We need a brace for the top corners of a bathroom cabinet's case, where a rail meets a side wall at 90 degrees. It stops the corner from folding. At the rear it also helps when the wall fixing pulls on the rail, with up to 150 N.

Take the inside corner as datum. Both neighbours have a 2.8 mm pilot 57 from the corner and 9 below the top edge, for 4 x 30 wood screws that may enter them by 12. The worktop lies directly above, so nothing may stand proud of the top edge. A basin fixing limits you to 80 along each neighbour, and the screwdriver comes in square to each face. It is hidden, in damp air. Four per cabinet, 8,000 a year.

An L-shaped brace in solid wood would have one leg with short grain, which snaps easily. Plywood has layers running both ways, so I rout the block from 18 mm plywood with moisture-resistant glue, for the damp air, and leave it bare, as it is out of sight.

Each leg is 70 long and 18 wide. A 30 mm screw passes through 18 and enters the neighbour by 12, as allowed. Under 150 N the thread sees 150 / (pi x 4 x 12) = 1 MPa.

A sloping web fills the inside of the L and stiffens it against folding. The last 26 mm of each leg is left clear of that web, but for 3.3 mm that the radius at its foot takes up, so the screwdriver reaches the countersunk head straight on. The two inner corners have an 8 mm radius for the router cutter and to spread the stress. The screw holes are bored in a jig, halfway up the 18 mm thickness, to meet the pilots.

CAD program (CadQuery, mm):

```python
"""Corner block. The origin is on the inside corner, halfway up the thickness; the top edge is at z = 9."""

import cadquery as cq

BOARD = 18
MEDIUM = (4, 30)
BLOCK, BLOCK_EAR, BLOCK_R = 70, 26, 8  # corner blocks

root = BLOCK - BLOCK_EAR
inner_corners = cq.selectors.NearestToPointSelector((root, BOARD, 0)) + cq.selectors.NearestToPointSelector(
    (BOARD, root, 0)
)

corner = (
    cq.Workplane("XY", origin=(0, 0, -BOARD / 2))
    .polyline([(0, 0), (BLOCK, 0), (BLOCK, BOARD), (root, BOARD), (BOARD, root), (BOARD, BLOCK), (0, BLOCK)])
    .close()
    .extrude(BOARD)
    .edges(inner_corners)
    .fillet(BLOCK_R)
)

# one countersunk hole through each ear
corner = (
    corner.copyWorkplane(cq.Workplane("ZX", origin=(0, BOARD, 0)))
    .pushPoints([(0, BLOCK - BLOCK_EAR / 2)])
    .cskHole(MEDIUM[0] + 0.5, 2 * MEDIUM[0], 90)
    .copyWorkplane(cq.Workplane("YZ", origin=(BOARD, 0, 0)))
    .pushPoints([(BLOCK - BLOCK_EAR / 2, 0)])
    .cskHole(MEDIUM[0] + 0.5, 2 * MEDIUM[0], 90)
)

result = corner
```
